This cover closes the battery well in a floor robot's underside, carries the 155 g pack, and must come off with a screwdriver. The opening is 99.1 mm wide and 56.6 from rear to front, the front corner on the left, seen from ahead, cut off by about 23 × 18; measured from the rear corner on that side, across and then forward, the chassis has windows of 8.6 × 6.4 mm just inside the rear edge at 7.9 and 93.4, pilot holes for 2.2 mm screws (heads 4.2 × 1.83) at (23.9, 49.9) and (91.4, 49.9), and the pack's middle at (54.9, 24.2), its underside 3 mm above the robot's outer face. A ledge 1.5 mm thick runs round the opening, 2.5 above that face, with a recess 8.4 mm wide and 0.8 deep in its underside round each pilot hole, and a brush turning about (-21.6, 60.2) needs a dish of 38.5 mm radius, 5 deep; 60,000 a year.

The pack's 1.5 N is no load for a plate, so the shape follows the neighbours. I mould it in ABS, 2.5 mm thick, which fills the step up to the ledge and leaves the outside flush. One corner is sunk to continue the brush's dish.

Two screws are enough if the rear edge hooks in. Two tabs, 7 mm wide, pass the windows and reach 1.5 mm over the ledge with 0.1 of play. The hatch goes in tilted and swings shut. The toes stand wholly outside the plate's edge, so the mould closes on them from above and below without a slide.

At the front, each screw head is sunk 1.9 mm, deeper than its 1.83, and bears on 1.4 mm of plastic. An 8 mm boss inside makes room for that. Three low ribs, 34 mm long, rise 0.5 above the plate and carry the pack at its 3 mm.

The model, in CadQuery:

```python
"""Battery hatch, placed as in the robot: z up from the floor, nose toward -y, outer face at z = 10.
The opening's rear corner, from which the brief measures, is at x = -64.9, y = -29.1."""

import math
import cadquery as cq

WALL = 2.5
THIN = 1.5
LEDGE = WALL + THIN  # behind hatch and covers
FLOOR = 10  # ground clearance
RAMP_Y, RAMP_SLOPE = -84, 0.21
SMALL = dict(clear=2.6)
SEAT = 1.4  # plastic under a sunk head
HATCH = [(-64.7, -29.3, 4), (-64.7, -67.5, 3), (-41.5, -85.5, 4), (34, -85.5, 4), (34, -29.3, 4)]
HATCH_SCREWS, HATCH_TABS = [(-41, -79, 11.9), (26.5, -79, 11.9)], (-57, 28.5)
PACK = (-10, -53.3)
BRUSH = (86.5, -89.3)
DISH_R = 38.5
DISH_DEPTH = 5


def hull(inset):
    """All that lies above the underside, or above a skin so far inside it."""
    z = FLOOR + inset
    # Flat floor and nose ramp
    body = (
        cq.Workplane("YZ")
        .polyline([(0, z), (RAMP_Y, z), (RAMP_Y - 70, z + 70 * RAMP_SLOPE), (RAMP_Y - 70, 80), (0, 80)])
        .close()
        .extrude(150, both=True)
    )
    # Dish round the side brush
    round_r, top = 18, FLOOR + DISH_DEPTH
    flat = DISH_R - math.sqrt(2 * round_r * DISH_DEPTH - DISH_DEPTH ** 2)
    r, middle = round_r + inset, top - round_r
    dish = (
        cq.Workplane("XZ", origin=(-BRUSH[0], BRUSH[1], 0))
        .moveTo(0, -10)
        .lineTo(flat + r, -10)
        .lineTo(flat + r, middle)
        .threePointArc((flat + r * math.sqrt(0.5), middle + r * math.sqrt(0.5)), (flat, top + inset))
        .lineTo(0, top + inset)
        .close()
        .revolve(360, (0, 0, 0), (0, 1, 0))
    )
    return body.cut(dish)


# The part of the underside within the outline, between two skins
outline = cq.Workplane("XY").polyline([(x, y) for x, y, r in HATCH]).close().extrude(40)
for x, y, r in HATCH:
    outline = outline.edges(cq.selectors.NearestToPointSelector((x, y, 20))).fillet(r)
hatch = outline.intersect(hull(0)).cut(hull(WALL))

# Screw bosses with sunk seats
for x, y, z in HATCH_SCREWS:
    boss = cq.Workplane("XY", origin=(x, y, FLOOR + 1)).circle(8 / 2).extrude(z + SEAT - FLOOR - 1)
    seat = cq.Workplane("XY", origin=(x, y, 0)).circle(5.4 / 2).extrude(z)
    clearance = cq.Workplane("XY", origin=(x, y, 0)).circle(SMALL["clear"] / 2).extrude(z + 3)
    hatch = hatch.union(boss).cut(seat).cut(clearance)

# Tabs that hook over the chassis's ledge, ribs under the pack
edge, top = HATCH[0][1], FLOOR + LEDGE + 0.1
for x in HATCH_TABS:
    tab = (
        cq.Workplane("YZ", origin=(x, 0, 0))
        .polyline([
            (edge - 1.8, FLOOR + 1),
            (edge, FLOOR + 1),
            (edge, top),
            (edge + 1.7, top),
            (edge + 1.7, top + 1.4),
            (edge - 1.6, top + 1.4),
        ])
        .close()
        .extrude(3.5, both=True)
    )
    hatch = hatch.union(tab)

ribs = (
    cq.Workplane("XY", origin=(*PACK, FLOOR + 1))
    .pushPoints([(-24, 0), (0, 0), (24, 0)])
    .rect(1.4, 34)
    .extrude(WALL - 0.5)
)
result = hatch.union(ribs)
```
